A screw draws a circuit breaker in and out of its cradle. It must stay locked until the operator presses a button, and this part does the locking. It rides on the button's rod, which moves 5 mm rearward when pressed; a spring returns it.

- **Rod:** 6.03 mm thick as far as the rear face of the screw's collar, 5.94 mm behind that.
- **Screw:** its axis lies 28 mm above the rod's. Its hexagonal collar is 19 mm across flats and 12 mm long, with two flats upright when locked.
- **Load:** 150 N on the 56 mm crank gives 8.4 N·m against the lock.
- **Room:** a bay 33 mm wide. A lever comes down to 20 mm above the screw's axis, and a stowed crank lies 20 mm below the rod's.

Indoors, greased at service. We need 3,000 a year.

The lock has to grip a hexagon, let go within 5 mm and stay fixed to its rod. A flat plate does all three, so it is laser-cut from 3 mm S355 and zinc plated, with only the rod's hole reamed and two edges of the window chamfered.

- **Window, 19.3 × 24 mm:** it leaves 0.15 mm beside each upright flat. The corners measure 19 / cos 30° = 21.9 mm, so they fit the height but not the width. A hexagon that stands askew cannot enter, and the plate waits against its face.
- **Thickness, 3 mm:** the plate covers the last 3 mm of the collar. The 5 mm stroke therefore ends 2 mm clear of it.
- **Rod hole, 6 mm:** 0.03 mm of interference holds the plate. A forced crank loads the rod sideways with 8.4 N·m / 28 mm = 300 N.
- **Outline:** 32 mm wide, which leaves 0.5 mm to each wall. The lower end tapers. Only the walls keep the plate upright, since its rod is round and can turn. The upper corners touch a wall 43 mm above the rod, so the window, 28 mm above it, can stand 0.5 × 28 / 43 = 0.33 mm to one side. That is 0.18 mm more than its play: a sharp edge could catch on the collar's end and leave the screw unlocked. Both upright edges of the window therefore have a chamfer of 0.5 mm × 45° on the front face, which leads it onto the collar. Behind the chamfer, 2.5 mm of each edge hold the hexagon.

CAD program (OpenSCAD, mm):

```openscad
// Lock plate. Its window holds two flats of the screw's hexagon until the release button pushes it off.

$fn = 96;

PLATE = 3;  // steel plates
GAP = 0.3;  // play of the hexagon in the window, both sides together
WALL_X = 121;  // inner faces of the left plate and the inner wall
OUTER_X = WALL_X + PLATE;
RIGHT_X = 157;  // inner face of the right plate
BAY_W = RIGHT_X - OUTER_X;
SCREW_Z = 91.5;
RELEASE_Z = 63.5;
COLLAR_AF = 19;
RELEASE_D = 6;
LEAD_IN = 0.5;  // chamfer of the window's upright edges, 45 degrees
LEAD_L = 18;  // its length; the hexagon's flats are 11 long

eps = 0.01;

// Rounds the outer corners of a profile by r.
module rounded(r) {
    offset(r = r) offset(delta = -r) children();
}

// A flat piece on z = 0 with its holes: the first child is the outline, the others are openings.
module blank(t) {
    difference() {
        linear_extrude(t) children(0);
        translate([0, 0, -eps])
            linear_extrude(t + 2 * eps) children([1 : $children - 1]);
    }
}

rise = SCREW_Z - RELEASE_Z;
half = BAY_W / 2 - 0.5;
edge = (COLLAR_AF + GAP) / 2;

difference() {
    blank(PLATE) {
        rounded(2)
            polygon([[-8, -8], [8, -8], [half, 10], [half, rise + 17], [-half, rise + 17], [-half, 10]]);
        circle(d = RELEASE_D);
        translate([0, rise])
            rounded(2) square([COLLAR_AF + GAP, 24], center = true);
    }
    // Leads the window onto the collar; z = PLATE is the front face.
    translate([0, rise, PLATE])
        rotate([90, 0, 0])
            linear_extrude(LEAD_L, center = true)
                polygon([[eps - edge, -LEAD_IN - eps], [edge - eps, -LEAD_IN - eps], [edge + LEAD_IN + eps, eps], [-edge - LEAD_IN - eps, eps]]);
}
```
